We need the outer half of the swinging gearbox that carries a floor robot's left wheel. Datum in mm: wheel axis; u forward, v up, w inboard from a plane 2.5 inboard of the wheel.

The motor's face lies at w 0, u 63, with its can outboard: 24.4 diameter, boss 6.4, two M3 screws at v ±8.5. The arm pivots about the motor's axis in a 28.65 bore, w −0.6 to −3.2. The wheel shaft runs in a 6 × 10 × 6 bush with its inner end at w 2, and in a second bush centred at w 19. Gears of 34.6 diameter turn at u 0, 21 and 42. The last two run on 3 mm pins, with hubs starting at w 9.3 and 3.9. The lid meets this part at w 14.5, with a 2 flange and 2.9 × 9.5 screws. The wheel's boss ends at w −6. The tyre, centred at w −12.5, carries 12 N; peak torque is 0.6 N m. 50,000 yearly, greased inside.

The shaft and pins must keep their spacing under load beside a warm motor, so I choose PA6-GF30, injection moulded with 2 mm walls.

The outline has a radius of 20.5 mm round the gears, which leaves about 1 mm beside their teeth, and narrows to 14.5 mm at the motor. A sleeve 28.4 mm outside and 7 mm long surrounds the motor and serves as the outer pivot, so no separate journal is needed.

The wheel overhangs its bush: 12 × 31.5 / 20 = 19 N, or 0.5 MPa on 6 × 6 mm. The bush is pressed into a 9.92 mm bore in a boss that ends at w −5.2, clear of the wheel. The pins press into blind holes of 2.97 mm; their bosses stop 0.1 mm short of the gears' hubs. Three ears with pilots 10.5 mm deep take the lid's screws, which enter by 7.5 mm.

The model, in CadQuery:

```python
"""Left gear case."""

import math
import cadquery as cq

THIN = 2
DRAFT = 0.5
LEAN = math.tan(math.radians(DRAFT))
THIN_COVE = THIN / 2
SMALL_COVE = 0.6
BOSS = 6
PILOT = 2.3
PILOT_DEPTH = 10.5
SCREW_PLAY = 0.2  # of machine screws in their holes
TIGHT = 0.08
LEAD_IN = 0.3
PIN, SNUG, PIN_FLOOR = 3, 0.03, 0.8  # ISO 2338 pins, their press in plastics, the floor of their blind seats
MODULE = 0.7
FACE = 5
PINION = 12
GEAR = 48
STAGE = MODULE * (PINION + GEAR) / 2
ARM = 3 * STAGE
LAYER = FACE + 0.4
FIRST_W, WEB_Z = THIN + 0.4, (FACE - THIN) / 2
CASE_SPLIT = 14.5
CASE_R, CASE_NOSE = 20.5, 14.5
CASE_EARS = [(-24, 0), (60, -19.5), (42, 24)]
SLEEVE_D = 28.4
SLEEVE_L = 7
BIG_BUSH = (6, 10, 6)
WHEEL_MOTOR = (24.4, 30.8, 6.4, 8.5, 3)
ORIGIN = [(0, 0)]
FAR = 220  # beyond the body


def polar(r, angle):
    return r * math.cos(math.radians(angle)), r * math.sin(math.radians(angle))


def shifted(spots, by):
    return [(x + by[0], y + by[1]) for x, y in spots]


def posts(spots, z0, z1, d):
    """Round bosses or cores with draft, of diameter d at their narrow end z1."""
    height = abs(z1 - z0)
    way = cq.Vector(0, 0, 1 if z1 > z0 else -1)
    cone = cq.Solid.makeCone(d / 2 + height * LEAN, d / 2, height, cq.Vector(0, 0, 0), way)
    return cq.Workplane("XY", origin=(0, 0, z0)).pushPoints(spots).eachpoint(lambda loc: cone.moved(loc), True)


def pins(spots, z0, z1, d):
    return cq.Workplane("XY", origin=(0, 0, z0)).pushPoints(spots).circle(d / 2).extrude(z1 - z0)


def case_outline(t=0):
    """Outline of the wheel's gear case, moved in by t: the axle at the origin, the pivot at ARM."""
    r, nose = CASE_R - t, CASE_NOSE - t
    gear, pivot = (2 * STAGE, 0), (ARM, 0)
    angle = math.degrees(math.acos((r - nose) / STAGE))
    middle = (90 + angle) / 2
    return (
        cq.Workplane("XY", origin=(0, 0, CASE_SPLIT))
        .moveTo(0, r)
        .threePointArc((-r, 0), (0, -r))
        .lineTo(2 * STAGE, -r)
        .threePointArc(*shifted([polar(r, -middle), polar(r, -angle)], gear))
        .lineTo(*shifted([polar(nose, -angle)], pivot)[0])
        .threePointArc(*shifted([(nose, 0), polar(nose, angle)], pivot))
        .lineTo(*shifted([polar(r, angle)], gear)[0])
        .threePointArc(*shifted([polar(r, middle), (0, r)], gear))
        .close()
    )


GEAR_PINS = [(2 * STAGE, 0), (STAGE, 0)]


def ear_web(ear, to, width):
    dx, dy = (to[0] - ear[0]) * 0.14, (to[1] - ear[1]) * 0.14
    return (
        cq.Workplane("XY", origin=(0, 0, CASE_SPLIT))
        .pushPoints([(ear[0] + dx / 2, ear[1] + dy / 2)])
        .slot2D(math.hypot(dx, dy) + width, width, math.degrees(math.atan2(dy, dx)))
        .extrude(-PILOT_DEPTH, taper=DRAFT)
    )


def make_left_gear_case():
    pivot, root, (bore, bush, length) = [(ARM, 0)], (SLEEVE_D / 2, 0), BIG_BUSH
    case = case_outline().extrude(-(CASE_SPLIT + SLEEVE_L), taper=1)

    # leaves the outer pivot, a sleeve round the motor
    around = (
        cq.Workplane("XZ", origin=(ARM, 0, 0))
        .polyline([root, (FAR, 0), (FAR, -SLEEVE_L), (root[0] - SLEEVE_L * 2 * LEAN, -SLEEVE_L)])
        .close()
        .revolve(360, (0, 0, 0), (0, 1, 0))
        .faces(">Z")
        .edges(cq.selectors.RadiusNthSelector(0))
        .fillet(SMALL_COVE)
    )
    case = case.cut(around)

    for ear, to in zip(CASE_EARS, [(0, 0), GEAR_PINS[0], GEAR_PINS[0]]):
        case = case.union(ear_web(ear, to, BOSS))

    room = (
        case_outline(THIN)
        .extrude(THIN - CASE_SPLIT, taper=1)
        .cut(pins(GEAR_PINS[:1], THIN, FIRST_W + WEB_Z - 0.1, BOSS))
        .cut(posts(GEAR_PINS[1:], THIN, FIRST_W + LAYER + WEB_Z - 0.1, BOSS))
        .faces("<Z")
        .edges()
        .fillet(THIN_COVE)
    )
    case = case.cut(room)

    seat = (
        posts(pivot, -SLEEVE_L, 0, WHEEL_MOTOR[0] + 0.3)
        .faces(">Z")
        .edges()
        .fillet(0.8)  # clears the edge of the motor's can
    )
    case = case.cut(seat)
    case = case.cut(pins(pivot, 0, THIN, WHEEL_MOTOR[2] + 0.1))
    case = case.cut(pins([(ARM, WHEEL_MOTOR[3]), (ARM, -WHEEL_MOTOR[3])], 0, THIN, WHEEL_MOTOR[4] + SCREW_PLAY))

    case = case.union(posts(ORIGIN, 0, THIN - length - 1.2, bush + 2 * THIN))
    case = case.edges(cq.selectors.BoxSelector((-8, -8, -0.1), (8, 8, 0.1), boundingbox=True)).fillet(THIN_COVE)
    case = case.cut(pins(ORIGIN, THIN - length, THIN, bush - TIGHT))
    case = case.cut(pins(ORIGIN, THIN - length - 1.2, THIN, bore + 1))
    mouth = (bush - TIGHT) / 2
    lead_in = cq.Solid.makeCone(mouth - LEAD_IN, mouth + LEAD_IN, 2 * LEAD_IN, cq.Vector(0, 0, THIN - 2 * LEAD_IN))
    case = case.cut(cq.Workplane(obj=lead_in))

    case = case.cut(pins(GEAR_PINS, PIN_FLOOR, CASE_SPLIT, PIN - SNUG))
    # cored holes for thread-forming screws, of PILOT on average
    return case.cut(posts(CASE_EARS, CASE_SPLIT, CASE_SPLIT - PILOT_DEPTH, PILOT - PILOT_DEPTH * LEAN))


result = make_left_gear_case()
```
